A pool robot has a water outlet at each end, and only one blows at a time. This part covers the idle one and continues the outer skin.

Datum: middle of the hinge axis; heights as seen along the robot.
- Opening: 43 mm wide, from 28 mm below the axis to 9.5 mm above. Straight sides from −10 to +5.5 mm, a half-ellipse below, a flat arc above.
- The skin slopes at about 44° and passes 9 mm outside the axis at its height.
- The outlet duct's rim is 3.35 mm under the skin.
- Hinge: a loose steel pin, Ø2 × 20 mm, through lugs 12 mm wide overall.
- It swings outward by 80°. A spring closes it with 2 to 6 N·mm.
- Sun and chlorinated water; fitted from outside, when duct, pin and shell are in place.
- 100,000 a year.

From outside the flap must look like a piece of the shell, so its face follows the shell's double curve. That makes it an injection moulding, in UV-stable ABS.

It is 42 mm wide, which leaves 0.5 mm round the edge so that grit doesn't jam it. The wall is 3.3 mm thick, and where its back meets the duct's rim the gap is therefore only 0.05 mm. In the lower corners the duct's square passage reaches past the flap's rounded edge, and the 0.5 mm slit stays open there for about 20 mm on each side. The flap covers the outlet but doesn't seal it.

As it is fitted from outside, with the pin already in its lugs, it clips onto the pin. Two arms stand beside the lugs with about 0.2 mm of play. Each has a mouth 1.6 mm high for the 2 mm pin, facing into the robot. A narrow slot behind the seat lets the jaws spread. The arms are about 2 mm thick at their roots, 60% of the wall; at 3.2 mm, almost as thick as the wall, they would leave sink marks in the visible face. Toward their tips they thin to 1.8 mm, or they would lock in the core.

The pin is loose, so two outer cheeks stand about 0.3 mm beyond its ends and keep it from walking out.

The part is drawn along the outlet's direction. Inside the core the jaws have no room to spread, so mouths, seats and slots are formed by two blades that first travel 10 mm out with the part; then the clips strip off the blades.

The model, in build123d:

```python
"""Outlet flap. Its origin is the middle of its hinge."""

from functools import cache
from math import cos, exp, radians, sin, tan
from build123d import *

DRAFT = 1
GAP = 0.3
SIDES = (1, -1)
SEAM_Z = 72
BLUNT = 0.1
DOME_ROWS = (
    (176, 155, SEAM_Z, 0, 40, 0.068),
    (171, 150, 88, 0, 38, 0.066),
    (160, 137, 104, 0, 34, 0.063),
    (143, 118, 118, 1.5, 32, 0.057),
    (124, 96, 129, 7, 34, 0.048),
    (103, 74, 137, 14, 41, 0.034),
    (82, 53, 144, 19, 52, 0.014),
    (58, 33, 151, 20, 60, 0),
    (32, 13, 176, 0, 60, 0),
)
RECESS_Z = 175
FLAP_W, FLAP_BOTTOM, FLAP_SHOULDER = 42, 98.5, 116
FLAP_CORNER_Z, FLAP_CROWN_Z = 131, 135
FLAP_T = 3.3
FLAP_FLOAT = 0.2
HINGE_X, HINGE_Z = 126.3, 126
FLAP_PIN = (2, 20)
FLAP_LUG_W = 12


def lean(height, draft=DRAFT):
    return abs(height) * tan(radians(draft))


def block(length, width, z0, z1, r=0, draft=DRAFT):
    """A block with corners of radius r, length x width at z0, that narrows toward z1."""
    if draft < 0:
        more = lean(z1 - z0, -draft)
        return block(length + 2 * more, width + 2 * more, z1, z0, r and r + more, -draft)
    with BuildPart() as body:
        with BuildSketch():
            Rectangle(length, width)
            if r:
                fillet(vertices(), r)
        extrude(amount=abs(z1 - z0), taper=draft)
    return body.solid().moved(Plane((0, 0, z0), x_dir=(1, 0, 0), z_dir=(0, 0, z1 - z0)).location)


def girth(row, turn):
    half_l, half_w, z, ridge, ridge_w, full = row
    t = radians(turn)
    swell = 1 + full * sin(2 * t) ** 2 * (1 + BLUNT * cos(2 * t))
    y = half_w * swell * sin(t)
    return Vector(half_l * swell * cos(t), y, z + ridge * exp(-abs(y / ridge_w) ** 2.5))


def hoop(rows, k, inset=0):
    """Girth k of a shell as a closed curve, inset under the surface. Level girths stay level."""
    points = []
    for turn in (90 + 360 * i / 48 for i in range(48)):
        along = girth(rows[k], turn + 1) - girth(rows[k], turn - 1)
        up = girth(rows[min(k + 1, len(rows) - 1)], turn) - girth(rows[max(k - 1, 0)], turn)
        normal = along.cross(up).normalized()
        level = Vector(normal.X, normal.Y)
        if not rows[k][3]:
            normal = level / level.length**2 if rows[k][2] < RECESS_Z else Vector(0, 0, 1)
        points.append(girth(rows[k], turn) - normal * inset)
    return Wire([Edge.make_spline(points, periodic=True, parameters=list(range(49)))])


@cache
def shell_form(rows, inset=0):
    return Solid.make_loft([hoop(rows, k, inset) for k in range(len(rows))])


def outlet_form(out, x0=112, x1=185):
    """The shield shape of an outlet as it runs along x; it widens outward."""
    wires = []
    for x in (x0, x1):
        grow = out + (x - 140) * tan(radians(DRAFT / 2))
        half, corner, at = FLAP_W / 2 + grow, FLAP_CORNER_Z + grow, Plane.YZ.offset(x)
        with BuildLine(at) as shield:
            ThreePointArc((half, corner), (0, FLAP_CROWN_Z + grow), (-half, corner))
            Line((-half, corner), (-half, FLAP_SHOULDER))
            EllipticalCenterArc((0, FLAP_SHOULDER), half, FLAP_SHOULDER - FLAP_BOTTOM + grow, start_angle=180, arc_size=180)
            Line((half, FLAP_SHOULDER), (half, corner))
        wires.append(shield.wire())
    return Solid.make_loft(wires, ruled=True)


r, arm = FLAP_PIN[0] / 2, 2.4
home = Pos(-HINGE_X, 0, -HINGE_Z)
with BuildPart() as clips:  # they snap on the pin; 2 thick at the wall, so that its face doesn't sink
    with Locations(*[Pos(0, s * (FLAP_LUG_W / 2 + FLAP_FLOAT + 0.98)) * Rot(0, 90, 0) for s in SIDES]):
        add(block(2 * arm, 1.8, -2.2, 12, draft=-DRAFT))
    with BuildSketch(Plane.XZ):
        Circle(r)
        mouth = [(-2.5, r + 0.4), (-1.3, r - 0.2), (0, r - 0.2), (0, 0.55), (2.6, 0.5)]
        Polygon(*[(x, -z) for x, z in mouth], *mouth[::-1], align=None)
    extrude(amount=FLAP_W, both=True, mode=Mode.SUBTRACT)
    with Locations(*[Pos(0, s * (FLAP_PIN[1] / 2 + GAP + 0.8)) * Rot(0, 90, 0) for s in SIDES]):  # cheeks keep the pin from walking out
        add(block(2 * arm, 1.5, -1.5, 12, draft=-DRAFT))
with BuildPart() as behind:
    add(shell_form(DOME_ROWS, FLAP_T).moved(home))
    add(clips.part, mode=Mode.SUBTRACT)
with BuildPart() as flap:
    add(outlet_form(0).moved(home))
    add(shell_form(DOME_ROWS).moved(home), mode=Mode.INTERSECT)
    add(behind.part, mode=Mode.SUBTRACT)

result = flap.part
```
